A tool box hangs on the front of a platform's mast and is wider than the mast. An arm on each side steadies it. y is measured from the mast's middle.
- The arm is welded to the mast's side at y 17.5, flush with its front face.
- The box's flat back takes a 4.8 mm blind rivet at y 108, level with the arm's middle. The box ends at y 125 and should hide the arm.
- Box and tools weigh 10 kg; each arm is pulled forward at its rivet with up to 80 N.
- The open end gets a plastic plug, 7 mm deep.
- 400 a year, damp surroundings.

Strength hardly matters here: 80 N at 90 mm bends the arm by 7 N m, and a 20 x 20 x 2 tube with 725 mm³ sees 10 MPa. What counts is a flat front for the box, a wall that holds a rivet, and a shape that welds on squarely. Stock square tube in S235 offers all three.

It is sawn to 105.5 mm and ends at y 123, just behind the edge of the box. That puts the rivet 15 mm from the end, so its blind head stays clear of the plug.

The 5 mm hole goes through the front wall only. The same piece, turned over, serves the other side. It is coated with the mast.

The model, in CadQuery:

```python
"""Box bearer. Along Y, from the mast's side."""

import cadquery as cq

RIVET_HOLE = 5
MAST = 35
BOX_BEARER, BOX_BEARER_Y, BOX_BEARER_Z = (20, 20, 2), 123, 830
TOOLBOX_RIVETS = [(-108, BOX_BEARER_Z), (108, BOX_BEARER_Z), (0, 778)]


def hollow(w, h, wall, plane, length):
    """Rectangular tube to EN 10305-5."""
    outer = plane.rect(w, h).extrude(length).edges("|Y").fillet(1.5 * wall)
    inner = plane.rect(w - 2 * wall, h - 2 * wall).extrude(length).edges("|Y").fillet(0.5 * wall)
    return outer.cut(inner)


tube = hollow(*BOX_BEARER, cq.Workplane("XZ", origin=(0, MAST / 2, 0)), MAST / 2 - BOX_BEARER_Y)
rivet_hole = (
    cq.Workplane("YZ")
    .moveTo(TOOLBOX_RIVETS[1][0], 0)
    .circle(RIVET_HOLE / 2)
    .extrude(BOX_BEARER[0])
)

result = tube.cut(rivet_hole)
```
